This is the forearm of a palletizing robot, 1,000 a year. Origin on the elbow axis; x toward the wrist, y left, z up.

- Elbow: two 60 mm stub shafts, pressed in from outside, with their collars at y = ±92. The lower arm's prongs begin at ±98.
- Wrist axis at x = 1,025: two 50 mm shafts put in from inside, with their heads' faces at y = ±44. The wrist's cheeks begin at ±72.
- Drive rod at x = −400: its eye is 54 wide, centred on y = −27. The shaft through it is 62 mm on the right and 46 mm on the left.
- Two cable bundles, 10 and 16 mm, run inside from elbow to wrist. Each needs clamping twice, and the clamps go in once the arm is made.
- Small parts: six M10 holes on the left flank for equipment; an M6 earth screw on an unpainted boss inside, at x = 805; a rubber buffer on top of the tail, with an M8 screw at x = −300, y = −27.

Loads: 3.3 kN down at the wrist, with starts and stops included, and up to 26 kN along the drive rod. Every kilogram here costs torque at the shoulder. The plant is dusty and wet.

A beam loaded at three axes, with cables inside, is a hollow casting: ductile iron, sand cast, bored and painted.

The box is deepest near the elbow. At x = 250 it is about 153 × 144 mm with 9 mm walls. There 3.3 kN × 0.775 m = 2.6 kN·m gives about 15 MPa, so stiffness and pouring set the wall, not strength. Toward the wrist the box tapers and the walls grow to 17 mm, because windows open it there.

Three long windows in each flank support the core and save weight. Two openings in the roof, near x = −180 and 805, let the cable clamps in. There are two clamps; each holds both bundles and is screwed to the left flank. The program drills their screw holes in the right flank too. Those four hold nothing, and must be left out before the arm is made.

The elbow lugs are 37 mm thick and the wrist lugs 24 mm, for the pressed shafts. Behind the elbow the tail ends in a fork with a 62 mm gap, 4 mm clear of the rod's eye on each side. Its unequal bores let the stepped shaft enter from the right.

The part in build123d (millimetres):

```python
"""Upper arm."""

import math
from collections import namedtuple
from functools import cache
from build123d import *

UPPER_L = 1025
CRANK_L = 400
LEFT, RIGHT = 1, -1
SIDES = (LEFT, RIGHT)
UP = (0, 0, 1)
DRAFT, STOCK, LEAD_IN = 2, 3, 1
BREAK = 0.5  # chamfer on the cut edges that a hand meets
PITCH = {3: 0.5, 4: 0.7, 5: 0.8, 6: 1, 8: 1.25, 10: 1.5, 12: 1.75, 16: 2, 20: 2.5, 24: 3}
CLEAR = {3: 3.4, 4: 4.5, 5: 5.5, 6: 6.6, 8: 9, 10: 11, 12: 13.5, 16: 17.5}
SADDLE_PITCH = 40
ROD_Y, FORK_GAP, FORK_W = -27, 62, 122
LUG_IN = 55
LUG_OUT = 92
UPPER_ROWS = [(-255, 20, 72, 58), (-195, 22, 126, 66), (-120, 28, 174, 71), (-30, 34, 195, 72), (100, 36, 196, 72), (250, 30, 183, 72),
              (400, 18, 162, 71), (560, 1, 135, 69), (720, -16, 106, 67), (870, -32, 78, 65), (1010, -47, 52, 63)]
UPPER_SLOTS = [(100, 106, 206, -2), (628, 60, 138, -7), (881, 22, 132, -7)]  # x, z, length, slope
UPPER_WALLS = (9, 9, 9, 9, 9, 9, 10, 12, 17, 17)  # from the second row on; thicker where the windows open the tip
UPPER_CLAMPS, UPPER_CLAMP_GRIP = [(249, 101, 56), (726, 46, 45)], 12  # x, z, and the y of the seat inside
UPPER_BOSSES = [(322, 108), (319, 68), (795, 57), (792, 17), (-27, 96), (-79, 96)]
TIP_IN = 44
TIP_OUT = 68


def polar(r, angle, x=0, y=0):
    return (x + r * math.cos(math.radians(angle)), y + r * math.sin(math.radians(angle)))


def corners(points, r=0):
    """The corner arcs (x, y, radius; hollow ones negative) of an anticlockwise polygon of (x, y) or (x, y, radius)."""
    arcs = []
    for a, b, c in zip([points[-1], *points], points, [*points[1:], points[0]]):
        u, v = (Vector(*a[:2]) - Vector(*b[:2])).normalized(), (Vector(*c[:2]) - Vector(*b[:2])).normalized()
        radius = b[2] if len(b) > 2 else r
        centre = Vector(*b[:2]) + (u + v) * radius / abs(u.cross(v).Z)
        arcs.append((centre.X, centre.Y, math.copysign(radius, v.cross(u).Z)))
    return arcs


def oblong(x0, y0, x1, y1, r):
    return corners([(x0, y0), (x1, y0), (x1, y1), (x0, y1)], r)


def outline(arcs, inset=0):
    """The face inside a taut line that runs anticlockwise round arcs (x, y, radius)."""
    arcs = [(Vector(x, y), r - inset) for x, y, r in arcs]
    if len(arcs) == 1:
        return Face(Wire.make_circle(arcs[0][1], Plane(arcs[0][0])))
    normals = [math.atan2((b - a).Y, (b - a).X) - math.acos((r - s) / (b - a).length) for (a, r), (b, s) in zip(arcs, arcs[1:] + arcs[:1])]
    on = lambda arc, t: arc[0] + Vector(math.cos(t), math.sin(t)) * arc[1]
    edges = []
    for k, arc in enumerate(arcs):
        start, end = normals[k - 1], normals[k]
        sweep = (end - start) % math.tau if arc[1] > 0 else -((start - end) % math.tau)
        edges += [Edge.make_three_point_arc(on(arc, start), on(arc, start + sweep / 2), on(arc, end)),
                  Edge.make_line(on(arc, end), on(arcs[(k + 1) % len(arcs)], end))]
    return Face(Wire(edges))


def pad(arcs, z0, z1, edge=0, draft=DRAFT, plane=Plane.XY):
    """An outline at z0, drawn with draft to z1, where its edge is rounded."""
    way = plane.z_dir * math.copysign(1, z1 - z0)
    with BuildPart() as part:
        extrude(plane.offset(z0) * outline(arcs), abs(z1 - z0), dir=way)
    solid = part.solid()
    if draft:
        flanks = [f for f in solid.faces() if abs(f.normal_at().dot(way)) < 0.5]
        solid = solid.draft(flanks, Plane(plane.offset(z0).origin, z_dir=way), draft)
    return solid.fillet(edge, solid.faces().sort_by(Axis((0, 0, 0), way))[-1].edges()) if edge else solid


def cheek(arcs, y0, y1, edge=0, draft=DRAFT):
    """A pad whose outline is drawn in the side view (x, z)."""
    return pad(arcs, -y0, -y1, edge, draft, Plane.XZ)


def twin(arcs, y0, y1, edge=0, mid=None, draft=DRAFT):
    """A side-view outline, drafted both ways from its parting."""
    mid = (y0 + y1) / 2 if mid is None else mid
    return cheek(arcs, mid, y0, edge, draft) + cheek(arcs, mid, y1, edge, draft)


def turned(profile):
    """The solid of a profile (radius, z) about Z."""
    with BuildPart() as part:
        with BuildSketch(Plane.XZ):
            with BuildLine():
                Polyline(*profile, close=True)
            make_face()
        revolve(axis=Axis.Z)
    return part.part


def eased(profile):
    """A profile whose corners (radius, z, chamfer) are chamfered."""
    points = []
    for a, b, c in zip([profile[-1], *profile], profile, [*profile[1:], profile[0]]):
        toward = lambda p: tuple(round(v + (w - v) * b[2] / math.dist(p[:2], b[:2]), 4) for v, w in zip(b[:2], p[:2]))
        points += [toward(a), toward(c)] if len(b) > 2 else [b]
    return points


def facing(at, out):
    return Plane(at, z_dir=out).location


def across(side):
    return (0, side, 0)


class Seat(namedtuple("Seat", "name at out face steps back boss sunk", defaults=((), None, None, None))):
    """A machined round face of diameter `face`, its bores (diameter, depth), and a spot face (diameter, depth) behind the wall.
    Its rim is broken where it tops a boss of diameter `boss`, or lies `sunk` below the skin."""

    def tool(self):
        over, r, level = STOCK + 2, self.face / 2, 0
        if self.boss:
            profile = [(0, over), (r, over), (r, -2 * BREAK), (self.boss / 2 + BREAK, -2 * BREAK), (self.boss / 2 - BREAK, 0)]
        elif self.sunk:
            profile = [(0, over), (r + BREAK + over - self.sunk, over), (r, self.sunk - BREAK), (r, 0)]
        else:
            profile = [(0, over), (r, over), (r, 0)]
        for d, depth in self.steps:
            profile += [(d / 2, -level, LEAD_IN), (d / 2, -depth)]
            level = depth
        if self.back:
            d, depth = self.back
            profile[-1:] = [(profile[-1][0], -depth), (d / 2, -depth), (d / 2, -level)]
        return [facing(self.at, self.out) * turned(eased([*profile, (0, -level)]))]


class Holes(namedtuple("Holes", "name points out d depth tap spot fine sink", defaults=(False, None, None, None))):
    """Drilled or tapped holes; `spot` (diameter, height) is cleared above their mouths; `fine` is a pitch that isn't coarse; `sink` is the diameter of a countersink."""

    @property
    def pitch(self):
        return self.fine or PITCH[self.d]

    @property
    def drill(self):
        return {8: 6.8, 12: 10.2}.get(self.d, self.d - self.pitch) if self.tap else self.d

    @property
    def drilled(self):
        return self.depth + (3 * self.pitch if self.tap else 0)

    def tool(self):
        mouth, over = self.spot or (self.sink or self.d, 1)
        lip = [(mouth / 2, 0), (self.d / 2, (self.d - mouth) / 2 if self.sink else 0)] if mouth > self.d else []
        profile = [(0, over), (mouth / 2, over), *lip, (self.d / 2, -self.depth)]
        if self.tap:
            profile += [(self.drill / 2, -self.depth), (self.drill / 2, -self.drilled)]
        hole = turned([*profile, (0, -self.drilled - 0.18 * self.drill)])
        return [facing(p, self.out) * hole for p in self.points]

    def threads(self):
        return [{"male": False, "d": self.d, "pitch": self.pitch, "from": p, "to": Vector(p) - Vector(self.out) * self.depth} for p in self.points]


def machine(cuts):
    for cut in cuts:
        add(cut.tool(), mode=Mode.SUBTRACT, clean=False)


def at_y(points, y):
    return [(x, y, z) for x, z in points]


def both_sides(shape):
    return [shape, shape.mirror(Plane.XZ)]


UPPER_EARTH = (805, 0, 0)


def fork_cuts(x, sunk=None):
    """The two eyes that carry the shaft of the drive rod."""
    wall = (FORK_W - FORK_GAP) / 2
    return [Seat("rod shaft seat", (x, ROD_Y + s * FORK_W / 2, 0), across(s), 96, [(d, wall + 5)], (spot, wall), sunk=sunk) for s, d, spot in ((LEFT, 46, 72), (RIGHT, 62, 84))]


def fork_gap(arcs, x):
    """The core between those eyes; it leaves a boss of stock on each."""
    with BuildPart() as gap:
        add(cheek(arcs, ROD_Y - FORK_GAP / 2 - 2, ROD_Y + FORK_GAP / 2 + 2, draft=0))
        add([cheek([(x, 0, r)], ROD_Y + s * (FORK_GAP / 2 + 3), ROD_Y + s * (FORK_GAP / 2 - 2), draft=10) for s, r in ((LEFT, 34), (RIGHT, 40))], mode=Mode.SUBTRACT)
    return gap.part


def upper_loft(inside=False):
    """Flat flanks under a hipped roof."""
    wires = []
    for (x, bottom, top, half), wall in zip(UPPER_ROWS[1:], UPPER_WALLS) if inside else [(row, 0) for row in UPPER_ROWS]:
        hip = min(0.2 * (top - bottom), 28) - wall / 3
        bottom, top, half = bottom + wall, top - wall, half - wall
        section = [(0, bottom, 60), (half - 22, bottom + 2, 12), (half, bottom + hip / 2, 9), (half, top - hip, 12), (half - 34, top - 2, 16),
                   (0, top, 60), (34 - half, top - 2, 16), (-half, top - hip, 12), (-half, bottom + hip / 2, 9), (22 - half, bottom + 2, 12)]
        wires.append(Plane.YZ.offset(x) * outline(corners(section)).outer_wire())
    return Solid.make_loft(wires)


def slot(x, z, length, slope, r=26):
    return [(*polar(s * (length / 2 - r), slope, x, z), r) for s in SIDES]


BOSS_Y = 80
UPPER_BUFFER = (-300, ROD_Y, 104)
UPPER_ARM_CUTS = [
    *[Seat("elbow shaft seat", (0, s * LUG_OUT, 0), across(s), 118, [(60, LUG_OUT - LUG_IN + 5)], (92, LUG_OUT - LUG_IN), boss=111.2) for s in SIDES],
    *[Seat("wrist shaft seat", (UPPER_L, s * TIP_OUT, 0), across(s), 116, [(50, TIP_OUT - TIP_IN + 5)], (70, TIP_OUT - TIP_IN), boss=107.3) for s in SIDES],
    *fork_cuts(-CRANK_L, sunk=2),
    Holes("equipment bosses", at_y(UPPER_BOSSES, BOSS_Y), across(LEFT), 10, 26, True, sink=10 + 2 * BREAK),
    *[Holes("clamp screws", [(x, s * (y + UPPER_CLAMP_GRIP), z + v * SADDLE_PITCH / 2) for v in SIDES], across(s), CLEAR[6], 14, spot=(14, 12))
      for s in SIDES for x, z, y in UPPER_CLAMPS],
    Holes("earth", [UPPER_EARTH], UP, 6, 13, True),
    Holes("buffer", [UPPER_BUFFER], UP, 8, 14, True)]


@cache
def upper_arm_body():
    with BuildPart() as body:
        add(upper_loft())
        add(twin([(0, 0, 72), (128, -62, -60), (222, 42, 13), (-140, 56, 14), (-140, 17, 14), (-114, -45, -46)], -LUG_OUT + 2, LUG_OUT - 2, 5, draft=1.5))
        add(twin([(0, 0, 58)], -LUG_OUT - STOCK, LUG_OUT + STOCK, draft=1.5))
        add(twin(oblong(-335, 2, -110, 68, 12), -84, 64, 6, 0))
        add(twin([(-CRANK_L, 0, 64), (-322, -32, -18), (-290, 14, 14), (-290, 57, 14)], ROD_Y - FORK_W / 2 - 2, ROD_Y + FORK_W / 2 + 2, 6, 0, 1.5))
        add(pad(corners([(-326, ROD_Y - 30), (-274, ROD_Y - 30), (-272, ROD_Y + 32), (-328, ROD_Y + 32)], 8), 60, UPPER_BUFFER[2], 3))
        add(twin([(UPPER_L, 0, 56)], -TIP_OUT - STOCK, TIP_OUT + STOCK, 3))
        add([cheek([(x, z, 20)], 58, BOSS_Y, 2, 10) for x, z in UPPER_BOSSES])
        add(both_sides(cheek(oblong(62, 140, 120, 166, 6), 60, 75, 1.5)))  # calibration pads
        add([cheek(slot(-205, 35, 100, 0, 18), y0, y1, 5, 8) for y0, y1 in ((-92, -70), (72, 50))], mode=Mode.SUBTRACT)
    return body.part


@cache
def upper_arm_room():
    with BuildPart() as room:
        add(upper_loft(inside=True))
        for x, z, y in UPPER_CLAMPS:  # seats of the cable clamps
            add(cheek([(x, z + v * SADDLE_PITCH / 2, 15) for v in SIDES], 75, y, 2), mode=Mode.SUBTRACT)
        add(pad([(*UPPER_EARTH[:2], 13)], -18, UPPER_EARTH[2], 2, 8), mode=Mode.SUBTRACT)
        add(twin(corners([(-125, -110), (150, -110), (150, 75), (-125, 75)], 20), -LUG_IN + 2, LUG_IN - 2, 8, draft=1))
        add(twin(oblong(UPPER_L - 62, -95, UPPER_L + 95, 95, 20), -TIP_IN + 2, TIP_IN - 2, 12, draft=1))
        add([cheek(slot(*s), -110, 110, draft=0) for s in UPPER_SLOTS])
        add(pad(oblong(745, -38, 865, 38, 26), 50, 150, draft=0))
        add(pad(oblong(-225, -36, -135, 36, 22), 80, 215, draft=0))
    return room.part


@cache
def upper_arm_fork():
    return fork_gap([(-CRANK_L, 0, 66), (-440, 80, 20), (-490, 0, 20), (-440, -90, 20), (-265, -50, 20)], -CRANK_L)


with BuildPart() as arm:
    add(upper_arm_body())
    add([upper_arm_room(), upper_arm_fork()], mode=Mode.SUBTRACT)
    machine(UPPER_ARM_CUTS)

result = arm.part
```
